Design the front length of a hollow drive shaft that turns a robot's forearm-roll reducer. Another shaft runs inside it. Distances are in mm from the joint with the rear length.

- Rear length: 50 outside, 40 bore, ending in a spigot 44 across and 30 long.
- Lip seal on 50: at 122 to 130. The shaft is slid in through it from the rear.
- Ball bearing, bore 50: at 135 to 151, stopped from moving back.
- Input gear sleeve, bore 50 with a 10 wide keyway: at 151 to 203.
- Inside: needle bearing, 42 outside, at 185 to 205, then a 4 wide seal of the same diameter.
- Inner shaft: 35 across.
- A seal in the reducer's output begins at 228.
- Torque up to 94 N m either way, at 735 rpm.
- 2,000 a year.

Everything here is round and on one axis, so the piece is turned, in 42CrMo4. It is 210 mm long and ends 18 mm short of the reducer's seal.

The rear is bored 44.02 mm over 31 mm, so the spigot centres it and the shoulders meet. The seam is welded there, and the outside is ground afterwards, so that both lengths run true as one.

Outside it stays at 50 mm, with 0.01 mm more under bearing and gear. A shoulder behind the bearing would have to pass through the lip seal, so a circlip in a groove stops the bearing instead. The front end has only a 0.8 mm chamfer, and the seal's lip would be cut on it, on the keyway and on the groove. A taper on the shaft would cure only the first of these. So the shaft is fitted under a steel sleeve with a wall of 0.5 mm, which covers the front 80 mm and whose tapered nose stops against the shaft's end. The sleeve opens the lip by about 1 mm more. It is drawn off forward once the lip is past the groove, before circlip, bearing and key go on.

The 40 mm bore clears the inner shaft by 2.5 mm all round. It opens to 41.98 mm at the front to grip the needle bearing. The keyway ends before that step. Under it only 1.5 mm of wall remains, where 94 N m gives about 20 MPa of shear.

The part in FreeCAD (millimetres):

```python
"""J4 shaft end: the front length of the forearm-roll shaft. z runs forward, and the joint with the rear length lies at z = 1200."""

import FreeCAD as App
import Part
from FreeCAD import Vector

FRONT, UP = Vector(1, 0, 0), Vector(0, 0, 1)
ORIGIN = Vector(0, 0, 0)
KEY = {50: (10, 6, 3.5)}  # parallel keys, by shaft: width, height, depth in the shaft; 50 is hollow and takes a smaller key than DIN 6885 gives for this diameter
CIRCLIPS = {50: (47, 2.15, 2, 5.1)}  # DIN 471, by shaft: diameter and width of the groove, thickness and width of the ring
SLIP = 0.04
LEAD = 0.8
BEARING_FIT = 0.01

J4_SPIGOT = (44, 30)
J4_SOCKET = (J4_SPIGOT[0] + SLIP / 2, J4_SPIGOT[1] + 1)

# Steps (diameter, length), from the joint forward
size, start = 50, 1200
outside = ((50, 132.85), CIRCLIPS[50][:2], (50 + BEARING_FIT, 75))
inside = (J4_SOCKET, (40, 154), (42 - SLIP / 2, 25))
keys = ((1368, 28),)  # a fitting sleeve covers the front 80 on the way through the lip seal


def stepped(steps, lead, inside=False):
    """The line (radius, z) of a row of steps, with a chamfer on each outer corner."""
    line, z, way = [], 0, 1 if inside else -1
    for k, (d, length) in enumerate(steps):
        r = d / 2
        drops = [(steps[n][0] / 2 - r) * way if 0 <= n < len(steps) else 4 * lead for n in (k - 1, k + 1)]
        first, last = (lead if drop > 2.5 * lead else 0 for drop in drops)
        if first:
            line.append((r + way * first, z))
        line += [(r, z + first), (r, z + length - last)]
        if last:
            line.append((r + way * last, z + length))
        z += length
    return line


def turn(outside, inside, lead, start=0):
    profile = stepped(outside, lead) + stepped(inside, lead, True)[::-1]
    points = [Vector(r, 0, start + z) for r, z in profile]
    return Part.Face(Part.makePolygon(points + points[:1])).revolve(ORIGIN, UP, 360)


def shaft_keyway(shaft, middle, length):
    width, _, depth = KEY[shaft]
    x, r = shaft / 2 - depth, width / 2
    low, high = middle - length / 2, middle + length / 2
    a, b = Vector(x, r, low + r), Vector(x, r, high - r)
    c, d = Vector(x, -r, high - r), Vector(x, -r, low + r)
    slot = Part.Wire([
        Part.LineSegment(a, b).toShape(),
        Part.Arc(b, Vector(x, 0, high), c).toShape(),
        Part.LineSegment(c, d).toShape(),
        Part.Arc(d, Vector(x, 0, low), a).toShape(),
    ])
    return Part.Face(slot).extrude(FRONT * (shaft - x))


part = turn(outside, inside, LEAD, start)
for middle, length in keys:
    part = part.cut(shaft_keyway(size, middle, length))

result = part
Part.show(result)
```
